This housing joins a reducer, a right-angle gear pair and the end of an arm's tube at a lifting joint. Two a year.

Datum: joint axis z; x toward the tube.

- Reducer at z 10: pilot 129.92 mm, 2 high; eight 6.6 mm holes on a 142 circle, first at 22.5°.
- Bevel wheel on the joint axis, about 121 across; with its screw it fills z 13 to 36.
- Pinion on the line z 33, about 29 across, already on its shaft when the housing slides over it along x. Its 6201 bearing (12 x 32 x 10) sits at x 80 to 90.
- Bulkhead at x 90: 6.6 mm holes at y ±41, z 19 and y ±38, z 42.
- Side plate at z 76: countersunk M6 screws, three on a 48 circle and two at (78, ±42); 6 mm dowel on the axis, standing out 4 mm.

Peak torque about z is 840 Nm. The inside is pressurised at 500 Pa.

Two faces square to each other must agree on where two gear axes cross, so I mill the case from one block of 6061-T6 on three sides.

The body is a 168 mm round with a nose 100 wide that ends at x 90, blended with 10 mm fillets. A 130 mm bore, from z 10 to 60, centres the reducer's pilot and clears the bevel wheel. Its wall is 19 mm thick, which holds the eight M6 threads on their 142 circle. At 840 Nm each carries 840 / 0.071 / 8 = 1.5 kN.

The pinion enters through a 30 mm hole in the nose, just wider than its teeth. A seat of 31.98 mm, 10 deep, takes the bearing against a shoulder, and the bulkhead closes it in.

The floor is 16 mm thick and has three through threads for the side plate. Their screws are set in anaerobic sealant, and so are the faces toward the reducer and the bulkhead, to keep the air in. A reamed blind hole on the axis takes its dowel. The nose has four M6 threads toward the bulkhead and two toward the side plate.

CAD program (FreeCAD, mm):

```python
"""Bevel case."""

import FreeCAD as App
import Part
from FreeCAD import Vector
from math import cos, radians, sin

DRUM_D = 168
CASE_MOUTH = 10
CASE_BORE = 130
CHEEK_IN = 76
BULKHEAD_FACE = 90
PINION_Z = 33
REDUCER_PCD = 142
CHEEK_PCD = 48
B6201 = (12, 32, 10)
PITCH = {3: 0.5, 4: 0.7, 5: 0.8, 6: 1, 8: 1.25, 10: 1.5, 12: 1.5, 16: 1.5, 20: 1.5, 25: 1.5}  # M12 to M25 are gland threads
PIN_PRESS = 0.02
DOWEL, DOWEL_LENGTH, DOWEL_IN = 6, 16, 10  # 10 is the usual press depth; the side plate's dowel is pressed 12 deep and stands out 4
DOWEL_ROOM = DOWEL_LENGTH - DOWEL_IN + 1
X = Vector(1, 0, 0)
Z = Vector(0, 0, 1)


def polar(r, angle):
    return r * cos(radians(angle)), r * sin(radians(angle))


def ring(count, pcd, z, start=0):
    return [Vector(*polar(pcd / 2, start + 360 * k / count), z) for k in range(count)]


def both(size):
    return -size, size


def drill(points, into, d, depth, blind=False, tap=False):
    """Cutters for holes; a tapped one stands at its major diameter, a blind one ends in the drill's point."""
    cutters = []
    for point in points:
        cutters.append(Part.makeCylinder(d / 2, depth, point, into))
        if blind:
            core, end = d, depth
            if tap:
                core, end = d - PITCH[d], depth + 2 * PITCH[d]
                cutters.append(Part.makeCylinder(core / 2, end - depth, point + into * depth, into))
            cutters.append(Part.makeCone(core / 2, 0, 0.3 * core, point + into * end, into))
    return cutters


def lead_in(point, into, d, wide=0.5):
    """A 45 degree cone at the mouth of a milled bore, so wide at the face."""
    return Part.makeCone(d / 2 + wide, d / 2 - 0.2, wide + 0.2, point, into)


def tapped(points, into, m, depth):
    return drill(points, into, m, depth, blind=True, tap=True)


REDUCER_SCREWS = ring(8, REDUCER_PCD, CASE_MOUTH, 22.5)
CHEEK_CENTRE = ring(3, CHEEK_PCD, CHEEK_IN)
CHEEK_NOSE = [Vector(BULKHEAD_FACE - 12, y, CHEEK_IN) for y in both(42)]
CHEEK_DOWEL = [Vector(0, 0, CHEEK_IN)]
NOSE_SCREWS = [Vector(BULKHEAD_FACE, y * side, z) for z, y in ((19, 41), (42, 38)) for side in both(1)]

nose, floor, seat, mouth = 50, 60, B6201[1] - PIN_PRESS, Vector(BULKHEAD_FACE, 0, PINION_Z)
height = CHEEK_IN - CASE_MOUTH
base = Vector(0, 0, CASE_MOUTH)

# A circle joined to a face, with fillets in the two hollows where they meet
drum = Part.makeCylinder(DRUM_D / 2, height, base)
block = Part.makeBox(BULKHEAD_FACE, 2 * nose, height, Vector(0, -nose, CASE_MOUTH))
case = drum.fuse(block).removeSplitter()
hollows = [
    e for e in case.Edges
    if abs(e.CenterOfMass.z - (CASE_MOUTH + height / 2)) < 1e-3
    and abs(abs(e.CenterOfMass.y) - nose) < 1e-3
    and e.CenterOfMass.x < BULKHEAD_FACE - 1
]
case = case.makeFillet(10, hollows)

case = case.cut(Part.makeCylinder(CASE_BORE / 2, floor - CASE_MOUTH, base))
case = case.cut(lead_in(base, Z, CASE_BORE))

# the bearing stops on a shoulder, and the bulkhead shuts it in
case = case.cut(Part.makeCylinder(seat / 2, B6201[2], mouth, -X))
case = case.cut(Part.makeCylinder((B6201[1] - 2) / 2, 30, mouth, -X))
case = case.cut(lead_in(mouth, -X, seat))

holes = drill(CHEEK_DOWEL, -Z, DOWEL + PIN_PRESS, DOWEL_ROOM, blind=True)
holes += tapped(REDUCER_SCREWS, Z, 6, 15)
holes += drill(CHEEK_CENTRE, -Z, 6, CHEEK_IN - floor)
holes += tapped(CHEEK_NOSE, -Z, 6, 13)
holes += tapped(NOSE_SCREWS, -X, 6, 13)
case = case.cut(holes)

result = case.removeSplitter()
Part.show(result)
```
